The spun lid of a curing unit needs a stiff, flat rim. Sizes in mm, lid shut: heights from the body's rim, y to the rear of its axis.

- Lid: bonded on, inside radius 219, wall 2, mouth at height 7.1.
- Seal: hollow, 4 thick, radius 222, to be pressed down to height 0.6.
- Wafer frame: outside 400, top at height 3.0, up to 15 off centre, not to be touched.
- Catch magnet 25 x 6 x 6, centred at y -208.5, underside at 3.6.
- Two interlock magnets, 5 diameter x 4, at (±40, -202), undersides at 4.4. They must never fall out downward.
- Hinge pin: y 236, height 18. A fixed block begins at y 230.
- Damper cap: 10 diameter, at y 204, rising to 21.5 as the lid opens.
- Seal load 33 N. Nitrogen inside.
- 60 a year.

The lid's 2 mm edge is too narrow for a 4 mm seal, so a ring milled from 6061 plate supplies one. Its outer land, 8.5 mm wide, covers the seal at radius 222 mm.

Inside the land, a recess 3 mm deep and 440 mm across clears the frame's top by 0.6 mm and leaves 20 mm around a centred frame. Above, a collar of 218.8 mm radius enters the lid, with 0.2 mm for adhesive around it and 0.5 mm under the lid's mouth.

The bore is 430 mm, but ends in front at a straight chord. The metal kept there holds all three magnets. The catch magnet sits in a slot open below. The interlock magnets go in from above and rest on a 0.8 mm floor, so they cannot fall out downward even if the adhesive fails.

At the rear the bore is relieved to 217 mm. As the lid swings, the ring then passes the damper's cap at 3 mm; at 215 mm only 1.5 mm would remain. Anodising protects the sealing face.

The model, in build123d:

```python
"""Lid ring. Its outer land lies on the seal, and the recess within spans the frame; the chord in front carries the magnets.
z = 0 is the ring's underside, 0.6 above the body's rim."""

from build123d import *

BREAK = 0.3  # on the outer lower edge, which a hand meets
UP = (Align.CENTER, Align.CENTER, Align.MIN)
SHELL_R = 221
WALL = 2
RIM_R = 228.5
RIM_CHAMFER = 1
LUG_FILLET = 6
CHORD_Y, CATCH_Y = -196, -208.5
MAGNET, MAGNET_SLOT, SLOT_HOLE_D = (25, 6, 6), (42, 9), 8
SLOT_Y = CATCH_Y + (MAGNET[1] - MAGNET_SLOT[1]) / 2 + 0.05
SLOT_HOLES = [(s * (MAGNET_SLOT[0] - MAGNET_SLOT[1]) / 2, SLOT_Y) for s in (-1, 1)]
LID_BAND_H = 6
LID_RING_BORE_R = 215
LID_STEP_R, LID_STEP_H = 220, 3  # clears the wafer frame up to 15 off centre
SPIGOT_R, LID_RING_H = SHELL_R - WALL - 0.2, 14
RELIEF_R, RELIEF_Y = 30, 217
SWITCHES = [(-40, -202), (40, -202)]
TRIGGER_HOLE_D = 5.1
TRIGGER_Z = LID_STEP_H + 0.8

with BuildPart() as p:
    Cylinder(RIM_R, LID_BAND_H, align=UP)
    chamfer(p.edges().sort_by(Axis.Z)[-1], RIM_CHAMFER)
    chamfer(p.edges().sort_by(Axis.Z)[0], BREAK)
    Cylinder(SPIGOT_R, LID_RING_H, align=UP)
    Hole(LID_STEP_R, LID_STEP_H)
    with BuildSketch() as bore:
        Circle(LID_RING_BORE_R)
        split(bisect_by=Plane.ZX.offset(CHORD_Y - 1))
        fillet(bore.vertices().group_by(Axis.Y)[0], LUG_FILLET)
        with Locations((0, RELIEF_Y - RELIEF_R)):
            Circle(RELIEF_R)
    extrude(amount=LID_RING_H, mode=Mode.SUBTRACT)
    with BuildSketch(), Locations((0, SLOT_Y)):
        SlotOverall(*MAGNET_SLOT)
    extrude(amount=LID_STEP_H + MAGNET[2], mode=Mode.SUBTRACT)
    with Locations(*SLOT_HOLES):
        Hole(SLOT_HOLE_D / 2)
    with Locations(*[(*at, LID_RING_H) for at in SWITCHES]):
        Hole(TRIGGER_HOLE_D / 2, LID_RING_H - TRIGGER_Z)

result = p.part
```
